- Upright of a stair climber: joins its base to the attendant's handlebar and carries a wheelchair's back.
- Lengths from the tilt pivot. Foot: two 15 mm cross pins at 60 and 194 mm, between plates 138 mm apart.
- Chair carriage: runs on the rear face over 260 mm and is held every 20 mm by a 6 mm pin, from 579 to 839 mm. It pulls 1250 N down the column.
- Handlebar: at 1072 mm, 33 mm behind the pivot's plane; pulled backward with 400 N.
- Headrest: slides 92 mm on the front, near the top. A control head closes the top end.
- A 6 mm signal cable must run from foot to head unseen.
- Docking connector for that cable: its pad block sits on the rear face at 80 mm, on two M3 screws 60 mm apart across the column.
- Splashes; wiped down often. 600 a year.

A slide, a cable duct and a beam in one piece point to an extrusion with its own die, which 600 lengths of 1062 mm a year can support. 6063-T6 extrudes well with thin walls.

The section is 100 mm wide and 44 mm deep with a crowned front, 3 mm walls and a 4 mm back. The handlebar's 400 N acts 878 mm above the upper pin: 351 N m on about 9800 mm³ is 36 MPa.

A T-slot in the back, 26 mm wide inside with a 14 mm mouth, guides the carriage. Fourteen 6.2 mm holes in its 4 mm floor take the pin, at 1250 N / (6 × 4 mm) = 52 MPa. Two ribs behind the back wall give the handlebar's M6 screws 9 mm of thread. The pin holes are reamed through both sides, to 15.1 mm, so that the foot has little play. The cable lies in the hollow. Anodising keeps the surface clean.

CAD program (build123d, mm):

```python
"""Column."""

from build123d import *

SIDES = (1, -1)
COLUMN_SPAN, COLUMN_HALF, COLUMN_BACK, COLUMN_EDGE, COLUMN_CROWN, COLUMN_WALL = (40, 1102), 50, -22, 14, 22, 3
SLOT_MOUTH, SLOT_WIDTH, SLOT_LIP, SLOT_DEPTH = 14, 26, 4, 6
SCREW_RIB = (11, 9)
CONTACT_X = 80
FOOT_PINS = (60, 194)
FOOT_PIN_D = 15
CARRIAGE_TAB = (639, 30)
CARRIAGE_TRAVEL = (-160, 100)
SLIDER_SPAN = (CARRIAGE_TAB[0], 750)
INDEX_X = 739
INDEX_PITCH = 20
INDEX_D = 6
REST_X = 1043
REST_TRAVEL = (-92, 0)
REST_PLATE_LENGTH = 70
HANDLE_AT = (1072, -33)
SADDLE_SCREW_X = 1049
SADDLE_SCREW_Y = 30
HEAD_SCREW_X = 1094
HEAD_SCREW_Z = 7
CAP_HEADS = {3: 5.5, 4: 7, 5: 8.5, 6: 10, 8: 13}


def bore(at, along, d, depth):
    """A drilled hole from a point, to cut away."""
    return Solid.make_cylinder(d / 2, depth, Plane(at, z_dir=along))


def crown_z(y):
    """The height of the column's crowned front."""
    r = (COLUMN_HALF ** 2 + (COLUMN_CROWN - COLUMN_EDGE) ** 2) / 2 / (COLUMN_CROWN - COLUMN_EDGE)
    return COLUMN_CROWN - r + (r * r - y * y) ** 0.5


def column_outline(grow=0, r=4):
    half, back = COLUMN_HALF + grow, COLUMN_BACK - grow
    with BuildSketch() as outline:
        with BuildLine():
            Polyline((-half, crown_z(half) + grow), (-half, back), (half, back), (half, crown_z(half) + grow))
            ThreePointArc((half, crown_z(half) + grow), (0, COLUMN_CROWN + grow), (-half, crown_z(half) + grow))
        make_face()
        fillet(outline.vertices(), r)
    return outline.sketch.face()


SLOT_FLOOR = COLUMN_BACK + SLOT_LIP + SLOT_DEPTH


def column_section():
    """A hollow extrusion with a T-slot and two screw ribs in its back."""
    tall = (Align.CENTER, Align.MIN)
    with BuildSketch() as room:
        add(column_outline(-COLUMN_WALL, 1.5))
        with Locations((0, COLUMN_BACK)):
            Rectangle(2 * COLUMN_HALF, SLOT_LIP, align=tall, mode=Mode.SUBTRACT)
            Rectangle(SLOT_WIDTH + 2 * COLUMN_WALL, 2 * SLOT_LIP + SLOT_DEPTH, align=tall, mode=Mode.SUBTRACT)
        with Locations(*[(k * SADDLE_SCREW_Y, COLUMN_BACK) for k in SIDES]):
            Rectangle(*SCREW_RIB, align=tall, mode=Mode.SUBTRACT)
    with BuildSketch() as section:
        add(column_outline())
        add(room.sketch, mode=Mode.SUBTRACT)
        with Locations((0, COLUMN_BACK)):
            Rectangle(SLOT_MOUTH, SLOT_LIP, align=tall, mode=Mode.SUBTRACT)
        with Locations((0, COLUMN_BACK + SLOT_LIP)):
            Rectangle(SLOT_WIDTH, SLOT_DEPTH, align=tall, mode=Mode.SUBTRACT)
    return section.sketch.face()


SLIDER_STOPS = (SLIDER_SPAN[0] + CARRIAGE_TRAVEL[0] - CAP_HEADS[4] / 2, SLIDER_SPAN[1] + CARRIAGE_TRAVEL[1] + CAP_HEADS[4] / 2)
STRIP_SCREW_Y = 19
STRIP_SCREWS = (REST_X - REST_PLATE_LENGTH / 2 + REST_TRAVEL[0] - CAP_HEADS[3] / 2, REST_X + REST_PLATE_LENGTH / 2 + REST_TRAVEL[1] + CAP_HEADS[3] / 2)
SADDLE_SCREWS = [(x, k * SADDLE_SCREW_Y) for x in (SADDLE_SCREW_X, HANDLE_AT[0]) for k in SIDES]
INDEX_HOLES = range(INDEX_X + CARRIAGE_TRAVEL[0], INDEX_X + CARRIAGE_TRAVEL[1] + 1, INDEX_PITCH)


def column_holes():
    return ([((x, -COLUMN_HALF, 0), (0, 1, 0), FOOT_PIN_D + 0.1, 2 * COLUMN_HALF, "ream") for x in FOOT_PINS]
            + [((x, 0, SLOT_FLOOR), (0, 0, 1), 4, SLOT_LIP + 1, True) for x in SLIDER_STOPS]
            + [((x, 0, SLOT_FLOOR), (0, 0, 1), INDEX_D + 0.2, SLOT_LIP + 1, False) for x in INDEX_HOLES]
            + [((CONTACT_X, k * SADDLE_SCREW_Y, COLUMN_BACK), (0, 0, 1), 3, SCREW_RIB[1] + 1, True) for k in SIDES]
            + [((x, k * STRIP_SCREW_Y, COLUMN_CROWN), (0, 0, -1), 3, COLUMN_WALL + 3, True) for x in STRIP_SCREWS for k in SIDES]
            + [((x, y, COLUMN_BACK), (0, 0, 1), 6, SCREW_RIB[1] + 1, True) for x, y in SADDLE_SCREWS]
            + [((HEAD_SCREW_X, k * COLUMN_HALF, j * HEAD_SCREW_Z), (0, -k, 0), 3, COLUMN_WALL + 0.5, True) for k in SIDES for j in SIDES])


with BuildPart() as column:
    extrude(Plane.YZ.offset(COLUMN_SPAN[0]) * column_section(), COLUMN_SPAN[1] - COLUMN_SPAN[0], dir=(1, 0, 0))
    add([bore(*hole[:4]) for hole in column_holes()], mode=Mode.SUBTRACT)

result = column.part
```
